At the end of each drone arm a two-part housing holds the motor above and its speed controller below; this is the lower part. Datum: rotor axis and arm axis, x outward. The arm tube, 30 mm outside, ends at x -54. The upper part's M3 screws come down at x -86 and -74, y ±19.5, and at x 39, y ±17.5. The controller board, 63 mm across with a tail to x -50, has its underside at z -9 and M2 screws at (24, 0) and (-16, ±22); its transistors heat a soft pad of 24 x 42 mm, 2.5 mm thick. A lamp shines outward through a lens 27 mm wide and 10.5 mm high. A nozzle bracket needs M3 threads at (0, ±14), facing down at z -20. Full thrust, 98 N, presses it up against the tube's end with about 220 N. Rain and spray; 3,000 a year.

The part must be a housing, a clamp and a heat sink at once. Die-cast aluminium A380 gives all three in one piece, and 3,000 a year justify the die. Walls are 2 mm with 3° draft.

A half-round neck grips the tube from x -96 to its end. Up to x -64 it stops 0.3 mm below the arm's axis, so its four screws can squeeze the tube; the last 10 mm reach the axis.

Inside, three posts hold the board at z -9. Between them a raised pad seat comes to 2.2 mm below the board and presses the 2.5 mm pad. At 6 W/m K the pad then resists by 0.0022 / (6 x 0.024 x 0.042) = 0.36 K/W. Outside, twelve ribs 2.5 mm high lie across the floor to shed the heat.

The nose is open for the lens, with the two screw bosses in its corners. Two short bosses among the ribs take the nozzle bracket; their threads are only 4.5 mm deep, to stay out of the board's space.

The part in build123d (millimetres):

```python
"""Pod bottom."""

import math
from build123d import *

ROTOR_R = 670
TUBE_D = 30
M3_CORE = 2.5
FOLD_R = 390
OUTER_TUBE_L = 200
OUTER_SEAT = 26
POD_R = 36
POD_WALL = 2
POD_DRAFT = 3
POD_SHOULDER = 6
POD_DEPTH = 15
NOSE_X, NOSE_W, THROAT_X, THROAT_W = 47.5, 46, -60, 36
NECK_D, NECK_X, NECK_GAP, BEAD_D, BEAD_W = 34.5, -96, 0.3, 37, 3
TUBE_END = FOLD_R + OUTER_SEAT + OUTER_TUBE_L - ROTOR_R
BOSS_D, NECK_BOSS_DEPTH, NOSE_TAP, ESC_TAP = 7.5, 10, 10, 4
NECK_SCREWS = [(x, y) for x in (-86, -74) for y in (-19.5, 19.5)]
NOSE_SCREWS = [(39, y) for y in (-17.5, 17.5)]
FINS, FIN_FROM, FIN_PITCH, FIN_T, FIN_H, FIN_L = 12, -39, 6, 2, 2.5, 26  # under the pod and its throat
NOZZLE_BOSSES, NOZZLE_Z, NOZZLE_TAP = [(0, -14), (0, 14)], -20, 4.5  # between the fins, for a spray nozzle's bracket
LENS_W = 27
LENS_H = 10.5
ESC_Z = -9
ESC_SCREWS = [(24, 0), (-16, 22), (-16, -22)]
PAD = (24, 42)
PAD_GAP = 2.2


def tan(angle):
    return math.tan(math.radians(angle))


def half_section(points, plane=Plane.XZ):
    """The outline that a turned piece is revolved from."""
    with BuildSketch(plane) as outline:
        with BuildLine():
            Polyline(*points, close=True)
        make_face()
    return outline.sketch


def pod_plan(inset=0):
    with BuildSketch() as plan:
        Circle(POD_R - inset)
        RectangleRounded(NOSE_X - inset, NOSE_W - 2 * inset, 7 - inset, align=(Align.MIN, Align.CENTER))
        Polygon((THROAT_X + inset, THROAT_W / 2 - inset), (THROAT_X + inset, inset - THROAT_W / 2), (-18, inset - 26), (-18, 26 - inset), align=None)
        fillet(plan.vertices().filter_by(lambda v: abs(math.hypot(v.X, v.Y) - POD_R + inset) < 0.01 and abs(v.Y) > 1), 6 + inset)
        fillet(plan.vertices().group_by(Axis.X)[0], 7 - inset)
    return plan.sketch


def pod_neck(way, end):
    """The half round that grips the tube, on the upper (1) or lower (-1) side, with its bead and screw bosses."""
    r, lean = NECK_D / 2, NECK_D / 2 * tan(POD_DRAFT)
    bead = [(NECK_X + 0.1, BEAD_D / 2), (NECK_X + BEAD_W - 0.5, BEAD_D / 2), (NECK_X + BEAD_W, r)]
    with BuildPart() as neck:
        revolve(half_section([(NECK_X - lean, 0), *bead, (end - lean, r), (end, 0)], Plane.XY), Axis.X)
        split(bisect_by=Plane.XY, keep=Keep.TOP if way > 0 else Keep.BOTTOM)
        with BuildSketch():
            with Locations(*[(x, 0) for x, y in NECK_SCREWS if y > 0]):
                SlotCenterToCenter(2 * NECK_SCREWS[1][1], BOSS_D + 1, rotation=90)
        extrude(amount=POD_SHOULDER if way > 0 else -NECK_BOSS_DEPTH, taper=POD_DRAFT)
    return neck.part


def pod_bore():
    """The tube's seat, its stop, the way on for the leads, and the gap that lets the neck squeeze."""
    with BuildPart() as bore:
        revolve(half_section([(NECK_X - 2, 0), (NECK_X - 2, TUBE_D / 2), (TUBE_END, TUBE_D / 2), (TUBE_END + 0.1, 12.6), (-48, 12.6), (-39, 7.3), (-31, 7.3), (-30, 0)], Plane.XY), Axis.X)
        with Locations((THROAT_X - 4, 0)):
            Box(-NECK_X, 2 * NECK_D, 2 * NECK_GAP, align=(Align.MAX, Align.CENTER, Align.CENTER))
    return bore.part


def pod_tub(height, edge, inset=0):
    """Rises (or hangs) from the parting, with its far edge rounded."""
    with BuildPart() as tub:
        extrude(pod_plan(inset), height, taper=POD_DRAFT)
        fillet(tub.edges().group_by(Axis.Z)[-1 if height > 0 else 0], edge)
    return tub.part


def nose_bosses(z, swell):
    """The two screw bosses, which fill the nose's corners."""
    r = BOSS_D / 2 + swell
    with BuildSketch(Plane.XY.offset(z)) as bosses:
        with Locations(*[(x + BOSS_D, y + math.copysign(BOSS_D, y)) for x, y in NOSE_SCREWS]):
            RectangleRounded(2 * (r + BOSS_D), 2 * (r + BOSS_D), r)
    return bosses.sketch


def pod_bottom_body():
    with BuildPart() as body:
        add(pod_tub(-POD_DEPTH, 4))
        add(pod_neck(-1, -POD_R))
        with BuildSketch(Plane.XY.offset(0.5 - POD_DEPTH)):
            for k in range(FINS):
                x = FIN_FROM + k * FIN_PITCH
                with Locations((x, 0)):
                    SlotOverall(2 * math.sqrt(max((POD_R - 6) ** 2 - x ** 2, (FIN_L / 2) ** 2)), FIN_T + 0.4, rotation=90)
        extrude(amount=-FIN_H - 0.5, taper=6)
        floor = body.faces().filter_by(Plane.XY).filter_by(lambda f: abs(f.center().Z + POD_DEPTH) < 0.01).sort_by(SortBy.AREA)[-1]
        fillet([edge for wire in floor.inner_wires() for edge in wire.edges()], 0.6)
        with BuildSketch(Plane.XY.offset(0.5 - POD_DEPTH)), Locations(*NOZZLE_BOSSES):
            Circle(BOSS_D / 2)
        extrude(amount=NOZZLE_Z + POD_DEPTH - 0.5, taper=POD_DRAFT)
    return body.part


def pod_bottom_room():
    floor = POD_WALL - POD_DEPTH
    with BuildPart() as room:
        add(pod_tub(floor, 2, POD_WALL))
        with BuildSketch():
            with Locations((NOSE_X, 0)):
                Rectangle(4 * POD_WALL, LENS_W)
        extrude(amount=-LENS_H, taper=POD_DRAFT)
        with BuildSketch(Plane.XY.offset(floor - 1)):
            with Locations((TUBE_END - 7, 0)):
                Rectangle(20, 2 * NECK_D)
        extrude(amount=1 - floor, taper=POD_DRAFT, mode=Mode.SUBTRACT)
        extrude(nose_bosses(floor - 1, 0.5), 1 - floor, taper=POD_DRAFT, mode=Mode.SUBTRACT)
        with BuildSketch(Plane.XY.offset(floor - 1)):
            with Locations(*ESC_SCREWS):
                Circle(3.2)
        extrude(amount=ESC_Z - floor + 1, taper=5, mode=Mode.SUBTRACT)
        with BuildSketch(Plane.XY.offset(floor - 1)):
            RectangleRounded(PAD[0] + 2, PAD[1] + 2, 3)
        extrude(amount=ESC_Z - PAD_GAP - floor + 1, taper=10, mode=Mode.SUBTRACT)
        add(pod_bore())
    return room.part


drilled = True

with BuildPart() as shell:
    add(pod_bottom_body())
    add(pod_bottom_room(), mode=Mode.SUBTRACT)
    if drilled:
        with Locations(*NECK_SCREWS):
            Hole(3 / 2)
        with Locations(*NOSE_SCREWS):
            Hole(3 / 2, NOSE_TAP)
            Hole(M3_CORE / 2, NOSE_TAP + 1.3)
        with Locations(*[(x, y, ESC_Z) for x, y in ESC_SCREWS]):
            Hole(2 / 2, ESC_TAP)
            Hole(1.6 / 2, ESC_TAP + 0.6)
        with Locations(*[(x, y, NOZZLE_Z) for x, y in NOZZLE_BOSSES]):
            Hole(3 / 2, NOZZLE_TAP)
            Hole(M3_CORE / 2, NOZZLE_TAP + 1.3)

result = shell.part
```
